- Job: close a servo's gear room, hold the gear axes' upper ends and mount the servo. Datum: underside, body centre, z up.
- Tray: four 4.5 mm holes on 48×10, open to the ends.
- Deck below, 40.3×20.2: lip 0.8 high, inset 0.95, corners cut 1.65 from the screws. Eight small ribs on the lip, 0.13 proud, centre this piece.
- Four 2 mm screws at (±17.7, ±7.7) reach z 6 and must hold here.
- x −10.2: bearing 6×10×3 from z 9.3, 380 N; 6 mm shaft passes out. A Ø2 pin at radius 6, top at z 8.6, must stop 95° either side of −x against 3.14 N m.
- x 0.8 and 10.4: bushes Ø5×2 from z 8.9, up to 410 N.
- Clear wheels: Ø17.1 at x −10.2, z 1.4–6.2; Ø15.3 at 0.8, z 6.6–8.7; Ø16 at 10.4, z 0.4–1.7.
- An arm turns above z 14.3.
- 20,000 a year; −10 to 50 °C, grease.

The tabs, bearing seat, screw threads and above all the stops load this piece, so it is moulded in PA66+PA6I/6T-GF50, parted at the tabs' underside.

The roof lies at z 10.7, but the bush seats run to 10.9 and would break through it. A ridge to z 12.0 covers them. The bearing ends at 12.3, above even that, so a conical crown rises to 13.6 round it. The bearing's seat is 0.04 mm tight.

The busiest bush bears on only 1.55 mm of its length, between the seat's lead-in and its own 0.15 mm chamfer. It puts 410 / (5 × 1.55) = 53 MPa on its seat.

Two lugs with hollows for the pin form the stops. At full torque the pin presses with 523 N, and its end has a 0.2 mm chamfer. Hollows only 0.3 mm deep would take it on 1.43 × 1.9 mm, about 193 MPa. Conditioned PA6-GF30 breaks at about 110 MPa: such stops would be overloaded by three quarters and crushed. The hollows are therefore 0.7 mm deep, which gives 1.77 × 1.9 mm beside the bearing's clearance, and 156 MPa. PA6-GF30 would still fail at that, hence the PA66+PA6I/6T-GF50, which holds about 220 MPa conditioned. That is still severe for nylon and needs a test. The stiffer nylon also grips the bearing and the bushes harder, so the test must show too that the bearing turns freely and no seat cracks.

The screw pilots are 1.7 mm. They are opened to 2 mm at the mouth, where the lip's recess leaves only a thin wall, so about 5 mm of thread holds. Gussets brace the 2.4 mm tabs.

CAD program (FreeCAD, mm):

```python
"""Top cover, moulded in PA66+PA6I/6T-GF50. Its underside is z = 0; the heights named Z_... count from the servo's bottom, 25.1 below that."""

import math

import FreeCAD as App
import Part
from FreeCAD import Vector

LENGTH, WIDTH, HEIGHT = 40.3, 20.2, 38.7
DRAFT = 0.6
LEAD_IN = 0.3
Z_TOP = 25.1
SCREW_X, SCREW_Y = 17.7, 7.7
SCREWS = [(sx * SCREW_X, sy * SCREW_Y) for sx in (-1, 1) for sy in (-1, 1)]
X_MOTOR = 10.4
X_MIDDLE = X_MOTOR - 9.6
X_OUTPUT = X_MIDDLE - 11
SCREW_D = 2
SCREW_PILOT_D, SCREW_PILOT_L = 1.7, 6.6  # 0.85 d, for glass-filled nylon in a slim corner
SCREW_START_L = 0.6  # the thread starts beyond the thin wall beside the deck's lip
SEAT_LEAD_IN = 0.2
THIRD_WHEEL = dict(module=0.4, count=37, shift=-0.4)
TIP_CUT = 0.04  # off the diameter of pinions only; the one gear here is a wheel
END_PLAY = 0.1  # here, the room over the deck's lip
FLOAT = 0.2
WHEEL_GAP = 0.35  # beside the tips of a wheel
PIN_D = 2
MIDDLE_PIN_L = 13.8
BUSH_L = 2
BUSH_SEAT_D = 4.95
Z_DECK_BUSH = 22.0
Z_COVER_BUSH = Z_DECK_BUSH + FLOAT + MIDDLE_PIN_L - BUSH_L
MR106ZZ = dict(bore=6, outside=10, width=3)
COVER_SEAT_TIGHT = 0.04
RELIEF, RELIEF_STEP = 0.3, 0.6  # depth and shoulder width of the room behind a bearing
UPPER_SEAT_D = MR106ZZ["outside"] - COVER_SEAT_TIGHT
Z_UPPER_BEARING = 34.4
STOP_R = 6.0
STOP_ANGLE = 95
LIP_H = 0.8
LIP_INSET = 0.95
LIP_TO_SCREW = 1.65
LIP_PLAY = 0.1
WELL_R = 3
TAB_L, TAB_T, TAB_R = 53.8, 2.4, 2.0
MOUNT_X, MOUNT_Y, MOUNT_D, MOUNT_SLOT = 24, 5, 4.5, 2.3
DIMPLE_X, DIMPLE_D, DIMPLE_L = 23.3, 2.9, 0.8
DIMPLE_FLOOR_D, DIMPLE_FLOOR_L = 2.4, 1.6
HOUSING_R, ROOF_R, Z_ROOF = 4.2, 3.2, 35.8
FACET_R, FACET_SLOPE = 9.5, 36  # the corners beside the output are bevelled round its axis
Z_RIDGE, Z_RIDGE_FOOT, RIDGE_R, RIDGE_END_R = 37.1, 34.0, 9.1, 8.7
CROWN_R, CROWN_SLOPE, CROWN_BLEND = 7.7, 18, 0.9
Z_CROWN_FOOT = 35.0
GUSSET_T, GUSSET_H, GUSSET_L = 1.4, 2.6, 5.6
ROOM_INSET, ROOM_TO_SCREW, ROOM_BLEND = 1.15, 1.95, 1.9
SHAFT_HOLE_D = 6.3
BUSH_PAD_D, BUSH_PAD_H = 7.2, 0.3
LUG_L, LUG_CRADLE, LUG_TIP_R, Z_LUG = 4.9, 0.7, 0.6, 31.6  # the cradles are deep, to spread the stop pin's load


def polar(r, degrees, x=0.0):
    return Vector(x + r * math.cos(math.radians(degrees)), r * math.sin(math.radians(degrees)), 0)


def tip_d(gear):
    return gear["module"] * (gear["count"] + 2 + 2 * gear["shift"]) - (TIP_CUT if gear["shift"] > 0 else 0)


def lead_in(d, size, mouth):
    """The chamfer at the mouth of a bore that runs up from here."""
    return Part.makeCone(d / 2 + size, d / 2, size, mouth)


def rounded(corners, r, z):
    """A closed wire through the corners, each rounded to r."""
    points = [Vector(x, y, z) for x, y in corners]
    arcs = []
    for i, p in enumerate(points):
        u = (points[i - 1] - p).normalize()
        v = (points[(i + 1) % len(points)] - p).normalize()
        half = u.getAngle(v) / 2
        reach = r / math.tan(half)
        middle = p + (u + v).normalize() * (r / math.sin(half) - r)
        arcs.append((p + u * reach, middle, p + v * reach))
    edges = []
    for i, arc in enumerate(arcs):
        edges.append(Part.Arc(*arc).toShape())
        edges.append(Part.LineSegment(arc[2], arcs[(i + 1) % len(arcs)][0]).toShape())
    return Part.Wire(edges)


def rounded_rectangle(length, width, r, z):
    x, y = length / 2, width / 2
    return rounded([(-x, -y), (x, -y), (x, y), (-x, y)], r, z)


def octagon(inset, to_screw, z, r=WELL_R):
    """The gear room's plan: inset from the body's sides, its corners cut off to_screw short of the case screws."""
    x, y = LENGTH / 2 - inset, WIDTH / 2 - inset
    c = x + y - SCREW_X - SCREW_Y + to_screw * math.sqrt(2)
    corners = [(x, c - y), (x, y - c), (x - c, y), (c - x, y), (-x, y - c), (-x, c - y), (c - x, -y), (x - c, -y)]
    return rounded(corners, r, z)


def teardrop(r_from, r_to, span, origin):
    """Two circles, span apart along x, and their tangents."""
    slope = math.degrees(math.acos((r_from - r_to) / span))
    a, b = polar(r_from, slope), polar(r_from, -slope)
    c, d = polar(r_to, -slope, span), polar(r_to, slope, span)
    wire = Part.Wire([
        Part.Arc(a, Vector(-r_from, 0, 0), b).toShape(),
        Part.LineSegment(b, c).toShape(),
        Part.Arc(c, Vector(span + r_to, 0, 0), d).toShape(),
        Part.LineSegment(d, a).toShape(),
    ])
    return wire.translated(origin)


def edges_at(shape, z):
    return [e for e in shape.Edges if abs(e.CenterOfMass.z - z) < 1e-3]


def upright_edges(shape):
    return [e for e in shape.Edges if abs(e.tangentAt(e.FirstParameter).z) > 0.999]


ceiling, span = Z_UPPER_BEARING - Z_TOP, X_MOTOR - X_OUTPUT
roof = Z_ROOF - Z_TOP

shrink = (roof - TAB_T) * math.tan(math.radians(DRAFT))
housing = Part.makeLoft([
    rounded_rectangle(LENGTH, WIDTH, HOUSING_R, TAB_T),
    rounded_rectangle(LENGTH - 2 * shrink, WIDTH - 2 * shrink, HOUSING_R - shrink, roof),
], True, True)
housing = housing.makeFillet(ROOF_R, edges_at(housing, roof))
facet = Part.Face(Part.makePolygon([
    Vector(X_OUTPUT, FACET_R, roof),
    Vector(X_OUTPUT, FACET_R + 5, roof - 5 / math.tan(math.radians(FACET_SLOPE))),
    Vector(X_OUTPUT, FACET_R + 5, roof),
    Vector(X_OUTPUT, FACET_R, roof),
]))
housing = housing.cut(facet.revolve(Vector(X_OUTPUT, 0, 0), Vector(0, 0, 1), 180))

# stiffens the roof over the gear pins
shrink = (Z_RIDGE - Z_RIDGE_FOOT) * math.tan(math.radians(CROWN_SLOPE))
ridge = Part.makeLoft([
    teardrop(RIDGE_R, RIDGE_END_R, span, Vector(X_OUTPUT, 0, Z_RIDGE_FOOT - Z_TOP)),
    teardrop(RIDGE_R - shrink, RIDGE_END_R - shrink, span, Vector(X_OUTPUT, 0, Z_RIDGE - Z_TOP)),
], True, True)
ridge = ridge.makeFillet(CROWN_BLEND, edges_at(ridge, Z_RIDGE - Z_TOP))

# houses the upper output bearing
crown_h = HEIGHT - Z_CROWN_FOOT
crown = Part.makeCone(CROWN_R, CROWN_R - crown_h * math.tan(math.radians(CROWN_SLOPE)), crown_h, Vector(X_OUTPUT, 0, Z_CROWN_FOOT - Z_TOP))
crown = crown.makeFillet(CROWN_BLEND, edges_at(crown, HEIGHT - Z_TOP))

tabs = Part.Face(rounded_rectangle(TAB_L, WIDTH, TAB_R, 0)).extrude(Vector(0, 0, TAB_T))
slot_l = TAB_L - 2 * MOUNT_X
for sx in (-1, 1):
    for sy in (-1, 1):
        tabs = tabs.cut(Part.makeCylinder(MOUNT_D / 2, TAB_T, Vector(sx * MOUNT_X, sy * MOUNT_Y, 0)))
        tabs = tabs.cut(Part.makeBox(slot_l, MOUNT_SLOT, TAB_T, Vector(sx * TAB_L / 2 - slot_l / 2, sy * MOUNT_Y - MOUNT_SLOT / 2, 0)))
tabs = tabs.makeFillet(0.25, [e for e in upright_edges(tabs) if abs(abs(abs(e.CenterOfMass.y) - MOUNT_Y) - MOUNT_SLOT / 2) < 1e-3])

gussets = []
for end in (-1, 1):
    x = end * (LENGTH / 2 - 0.5)
    outline = [(x, TAB_T), (x + end * GUSSET_L, TAB_T), (x + end * GUSSET_L, TAB_T + 0.3), (x, TAB_T + GUSSET_H), (x, TAB_T)]
    profile = Part.Face(Part.makePolygon([Vector(px, -GUSSET_T / 2, pz) for px, pz in outline]))
    gussets.append(profile.extrude(Vector(0, GUSSET_T, 0)))

cover = tabs.multiFuse([housing, ridge, crown] + gussets).removeSplitter()
for x in (-DIMPLE_X, DIMPLE_X):
    cover = cover.cut(Part.makeCylinder(DIMPLE_D / 2, DIMPLE_L, Vector(x, 0, 0)))
    cover = cover.cut(Part.makeCylinder(DIMPLE_FLOOR_D / 2, DIMPLE_FLOOR_L, Vector(x, 0, 0)))

shrink = ceiling * math.tan(math.radians(DRAFT))
room = Part.makeLoft([
    octagon(ROOM_INSET, ROOM_TO_SCREW, 0),
    octagon(ROOM_INSET + shrink, ROOM_TO_SCREW + shrink, ceiling, WELL_R - shrink),
], True, True)
room = room.makeFillet(ROOM_BLEND, edges_at(room, ceiling))
cover = cover.cut(room)
lip = Part.Face(octagon(LIP_INSET - LIP_PLAY, LIP_TO_SCREW - LIP_PLAY, 0)).extrude(Vector(0, 0, LIP_H + END_PLAY))
cover = cover.cut(lip)

# two lugs cradle the stop pin, and pass the upper bearing and the third wheel
stops = [polar(STOP_R, side * (180 - STOP_ANGLE)) for side in (-1, 1)]
lug_foot = Vector(X_OUTPUT, 0, Z_LUG - Z_TOP)
lug_h = Z_UPPER_BEARING - Z_LUG
lug_w = WIDTH - 2 * ROOM_INSET
lugs = Part.makeBox(LUG_L, lug_w, lug_h, lug_foot + Vector(stops[0].x + PIN_D / 2 - LUG_CRADLE, -lug_w / 2, 0))
lugs = lugs.cut(Part.makeCylinder(UPPER_SEAT_D / 2 + LEAD_IN, lug_h, lug_foot))
lugs = lugs.cut(Part.makeCylinder(tip_d(THIRD_WHEEL) / 2 + WHEEL_GAP, lug_h, lug_foot + Vector(X_MIDDLE - X_OUTPUT, 0, 0)))
lugs = lugs.makeFillet(LUG_TIP_R, sorted(upright_edges(lugs), key=lambda e: abs(e.CenterOfMass.y))[:2])
for stop in stops:
    lugs = lugs.cut(Part.makeCylinder(PIN_D / 2, lug_h, lug_foot + stop))

pads = [Part.makeCylinder(BUSH_PAD_D / 2, BUSH_PAD_H, Vector(x, 0, ceiling - BUSH_PAD_H)) for x in (X_MIDDLE, X_MOTOR)]
cover = cover.multiFuse(lugs.Solids + pads).removeSplitter()

bores = []
for x in (X_MIDDLE, X_MOTOR):
    bores.append(Part.makeCylinder(BUSH_SEAT_D / 2, BUSH_L, Vector(x, 0, Z_COVER_BUSH - Z_TOP)))
    bores.append(lead_in(BUSH_SEAT_D, SEAT_LEAD_IN, Vector(x, 0, ceiling - BUSH_PAD_H)))
seat = Vector(X_OUTPUT, 0, ceiling)
bores += [
    Part.makeCylinder(UPPER_SEAT_D / 2, MR106ZZ["width"], seat),
    lead_in(UPPER_SEAT_D, LEAD_IN, seat),
    Part.makeCylinder(MR106ZZ["outside"] / 2 - RELIEF_STEP, MR106ZZ["width"] + RELIEF, seat),
    Part.makeCylinder(SHAFT_HOLE_D / 2, HEIGHT - Z_UPPER_BEARING, seat),
]
for x, y in SCREWS:
    bores.append(Part.makeCylinder(SCREW_PILOT_D / 2, SCREW_PILOT_L, Vector(x, y, 0)))
    bores.append(Part.makeCylinder(SCREW_D / 2, SCREW_START_L, Vector(x, y, 0)))
    bores.append(Part.makeCone(SCREW_D / 2, SCREW_PILOT_D / 2, LEAD_IN, Vector(x, y, SCREW_START_L)))
for bore in bores:
    cover = cover.cut(bore)

result = cover.removeSplitter()
Part.show(result)
```
